- Sits inside a drone's foam wing, under the heads of the screws that hold the wing to the fuselage. One lies at the front pair of screws, one at the rear pair.
- Datum: midpoint between the two screws, in mm.
- Screws: M4, at 40 to each side, with washers 9 across on top.
- Spacer tubes, 8 outside, stand under the part round each screw.
- Its top lies flush with the plane where the two wing shells meet.
- Room: a spar tube passes 15 from the screw line on one side. To left and right there is 75 each way.
- Load: 141 N of lift at 4 g. It acts 17 behind the front screws and 122 ahead of the rear ones, so the front pair takes 62 N each. The foam below pushes up against the part.
- Dry. 3,000 a year.

The foam pushes up and the screws hold down, so the task is to turn two point loads into a low pressure. A strip of 3 mm birch plywood does it, laser cut, with the grain along its length.

It measures 100 × 20. That leaves 10 beyond each screw axis and stays 5 clear of the spar tube. The holes are 4.5 for M4.

A window of 58 × 10 lightens the middle and leaves two strips 5 wide. Less the window and the spacers, about 1,330 mm² bear on the foam. With 124 N from the front pair that averages 0.09 MPa. Light bead foam crushes at roughly 0.15, and the thin strips bend, so the peak near the screws has to be tested. The washers and spacers clamp the plywood between them, so tightening doesn't crush the wing.

The model, in CadQuery:

```python
"""Wing bolt plate."""

import cadquery as cq

PLY = 3
WING_SCREW_X = 40
BOLT_PLATE = (2 * WING_SCREW_X + 20, 20)
CLEAR = {3: 3.4, 4: 4.5}
SIDES = (1, -1)  # left, right
holes = [(side * WING_SCREW_X, 0) for side in SIDES]
thick = PLY

window = (
    cq.Workplane("XY")
    .rect(2 * WING_SCREW_X - 22, 10)
    .extrude(thick)
    .edges("|Z")
    .fillet(4)
)

result = (
    cq.Workplane("XY")
    .box(*BOLT_PLATE, thick, centered=(True, True, False))
    .faces(">Z")
    .workplane()
    .pushPoints(holes)
    .hole(CLEAR[4])
    .cut(window)
)
```
